A soft camera mount is screwed to the top plate of a small drone by three M2 screws with 3.5 mm heads. Tightened directly, the screws would sink into its 2.4 mm thick base and work loose. This part goes into each of the base's 3.4 mm holes, carries the screw's force to the plate, and holds the base down with a light squeeze of about 0.2 mm.

It should stay in the mount when the screw is out. Flat base surrounds each hole to a radius of at least 2.8 mm. Allow for 300 N of screw force; 6,000 are needed a year.

The force has to go through something hard that stands on the plate, so the part is a metal sleeve with a flange. The sleeve is 2.2 mm long under the flange, against a 2.4 mm base, and that difference is the 0.2 mm squeeze.

The 5 mm flange reaches 0.75 mm beyond the sleeve to press on the soft base, and stays inside the flat area. It is 0.5 mm thick and gives the 3.5 mm screw head a hard seat. The sleeve's diameter is 3.5 mm, so the 3.4 mm hole grips it, and a 0.1 mm chamfer helps it in. The bore is 2.2 mm, clear of the M2 screw.

It is turned from 5 mm aluminium 6061-T6 bar, so the flange needs no cut on its diameter, then anodised. At the chamfered foot, 300 N on 4.8 mm² is 63 MPa, well below the alloy's yield of about 275 MPa.

CAD program (build123d, mm):

```python
"""Bush."""

from functools import cache
from build123d import *

M2_CLEAR = 2.2
BUSH_D, BUSH_L, BUSH_CHAMFER = 3.5, 2.2, 0.1  # carries a screw's force through the soft camera mount to the top plate
BUSH_FLANGE_D, BUSH_FLANGE_T = 5, 0.5  # squeezes the mount's base by 0.2 mm


@cache
def make_bush():
    upright = (Align.CENTER, Align.CENTER, Align.MIN)
    with BuildPart() as bush:
        Cylinder(BUSH_D / 2, BUSH_L, align=upright)
        chamfer(bush.edges().sort_by(Axis.Z)[0], BUSH_CHAMFER)
        with Locations((0, 0, BUSH_L)):
            Cylinder(BUSH_FLANGE_D / 2, BUSH_FLANGE_T, align=upright)
        Hole(M2_CLEAR / 2)
    return bush.part


result = make_bush()
```
